Design the tube of the falling fuse carrier in a 35 kV outdoor cutout: it holds two live brass end fittings apart, and insulates them from each other until the blown carrier has dropped open. Measured from its lower end, it surrounds a fibre arc liner 647 mm long, 22 mm outside and 17.5 mm in the bore, and enters 30.2 mm sockets from 0 to 30 mm and from 604 to 647 mm; 3 mm cross pins pass 15 mm from the axis, one at 19 mm and two, on opposite sides, at 613 mm, and the fittings are turned into line with each other at assembly. It must stand arc gas at about 150 bar, a knock estimated at 130 N·m when the falling carrier stops, rain, full sun and -30 to +40 C, and 3,000 are needed a year.

The tube has to insulate, hold gas pressure and take a bending knock, so it is glass cloth and epoxy. It is wound straight onto the arc liner, which leaves no gap for the fibre to burst into. Paint keeps sunlight off the resin.

The 30 mm outside leaves 0.1 mm a side for adhesive in the sockets, and a 4 mm wall. If the liner cracks, 15 MPa on the 22 mm bore gives 15 × 22 / (2 × 2.4) = 69 MPa of hoop stress at the pin grooves.

The cross pins sit in turned grooves, 3.15 mm wide and 1.6 mm deep, at 19 and 613 mm. A groove runs all the way round, so each fitting can be turned into line before it is pinned, which a drilled notch wouldn't allow. It leaves 2.4 mm of wall. Even if the whole knock reached the lower groove, the stress would be 130,000 / 1,030 = 126 MPa, which wound glass-epoxy can carry.

The part in build123d (millimetres):

```python
"""Fuse tube."""

from build123d import *

LIP = 3
TUBE_D = 30
TUBE_L = 647
LINER_D = 22
BOND = 0.1
SOCKET = 43
PIN_D = 3
LOWER_PIN_Z = 22
UPPER_PIN_Z = 9
GROOVE_W = 3.15

with BuildPart() as part:
    with BuildSketch(Plane.XZ):
        with Locations((LINER_D / 2, 0)):
            Rectangle((TUBE_D - LINER_D) / 2, TUBE_L, align=Align.MIN)
        with Locations((TUBE_D / 2, LOWER_PIN_Z - LIP), (TUBE_D / 2, TUBE_L - SOCKET + UPPER_PIN_Z)):
            Rectangle(PIN_D + 2 * BOND, GROOVE_W, mode=Mode.SUBTRACT)  # for the ferrule pins
    revolve(axis=Axis.Z)

result = part.part
```
